Heat from a bare processor die has to cross into an aluminium heat sink. This part fills the joint between them.

- Die: 13 x 13 mm, flat, giving off 11 W.
- The sink's underside is flat and 35.5 x 38 mm. The sink can sit up to 0.5 mm off the die's centre in either direction.
- Clamping force: 20 to 50 N over the die.
- Finished joint: 0.1 mm thick.
- Resistance of the filling itself: 0.25 K/W at most.
- It arrives on the sink and must stay there while the sink is turned over and placed.
- Die temperature: up to 110 °C, in continuous running.
- 100,000 needed a year.

The joint must be thin, and it must cover the die wherever the sink settles. The die is 13 mm wide and can be 0.5 mm off to either side, so the pad is 13 + 2 x 0.5 = 14 mm square.

It is a silicone-based phase-change film of 4 W/mK, 0.125 mm thick. When warm it softens, and the clamp squeezes it to 0.1 mm. Its resistance over the die is then 0.0001 / (4 x 0.000169) = 0.15 K/W, or 1.6 K at 11 W. Grease would conduct as well, but it has to be metered onto each sink; a tacky film is simply stuck on.

The pad is die-cut on its liner. Corners of 0.5 mm suit the steel-rule die and help the film peel without tearing.

The model, in CadQuery:

```python
"""Thermal pad."""

import cadquery as cq

PAD_SIZE = (14, 14)
PAD_T = 0.125
PAD_R = 0.5

result = (
    cq.Workplane("XY")
    .rect(*PAD_SIZE)
    .extrude(PAD_T)
    .edges("|Z")
    .fillet(PAD_R)
)
```
